To clamp a 10 to 35 mm² cable against the rear of a copper contact tail, a screw bears on the tail's front face and draws up a steel cage round both; it is tightened with 5 N m by a 4 mm hexagon key, and 320,000 are needed a year. Measured forward from that face, the underside of the cage's roof travels from 1 mm, wide open, to 11.4 mm; the roof is 5.25 mm thick and tapped M8 x 1.25, the tail is 11 mm wide, and a plastic cover with a 5 mm key hole lies 17.2 mm forward. However far the installer unscrews it, the cage must stay on the thread and the cover must not be pushed off.

Unscrewing is the awkward case, because a plain screw would run out of the cage or lift the cover. This one ends in a 6.4 mm dog, which passes through the M8 thread and is then flared to 8.4 mm inside the cage. The open cage's roof meets this lip while about three turns still hold, and before the screw reaches the cover.

The length is 16.5 mm. That leaves 0.7 mm under the cover, and with the cage fully drawn up the screw still fills 5.1 mm of its thread, or four turns. There is no head, so the screw can sink into the roof.

At 5 N m it presses with about 5 / (0.2 x 0.008) = 3,100 N. The wall round the 7 mm deep socket sees about 130 MPa in shear, taken as a tube of 6.5 and 4.65 mm.

Cold heading with a rolled thread suits the number. It also work-hardens the C10C steel, which needs no heat treatment and stays soft enough to flare. The finish is black.

The model, in FreeCAD:

```python
"""Terminal screw, drawn as flared inside the cage. Z points forward from its socket end; the tail's front face, on which its tip bears, lies at Z = -16.5."""

import math

import FreeCAD as App
import Part
from FreeCAD import Vector

GAP = 0.1
EDGE_R = 0.5
CLAMP_D = 8
CLAMP_L = 16.5
CLAMP_DOG = (6.4, 2)
CLAMP_SOCKET = (4, 7)
CLAMP_LIP, CLAMP_HOLLOW = (8.4, 0.8), (4, 1.2)  # diameter and depth of each


def hexagon(across_flats, z):
    radius = across_flats / 2 / math.cos(math.radians(30))
    corners = [Vector(radius * math.cos(math.radians(60 * i)), radius * math.sin(math.radians(60 * i)), z)
               for i in range(6)]
    return Part.Face(Part.makePolygon(corners + corners[:1]))


def turned(*corners):
    """A profile of (radius, z) revolved about Z."""
    points = [Vector(r, 0, z) for r, z in corners]
    profile = Part.Face(Part.makePolygon(points + points[:1]))
    return profile.revolve(Vector(0, 0, 0), Vector(0, 0, 1), 360)


def terminal_screw_profile(d):
    r, dog, lip, hollow = d / 2, CLAMP_DOG[0] / 2, CLAMP_LIP[0] / 2, CLAMP_HOLLOW[0] / 2
    tip, shoulder, back, floor = -CLAMP_L, CLAMP_DOG[1] - CLAMP_L, CLAMP_LIP[1] - CLAMP_L, CLAMP_HOLLOW[1] - CLAMP_L
    return ((0, floor), (hollow, floor),
            (hollow, tip + EDGE_R), (hollow + EDGE_R, tip), (lip, tip), (lip, back), (dog, back),
            (dog, shoulder), (r, shoulder), (r, 0), (0, 0))


key, deep = CLAMP_SOCKET
screw = turned(*terminal_screw_profile(CLAMP_D))
screw = screw.cut(hexagon(key + GAP / 4, -deep).extrude(Vector(0, 0, deep)))

result = screw
Part.show(result)
```
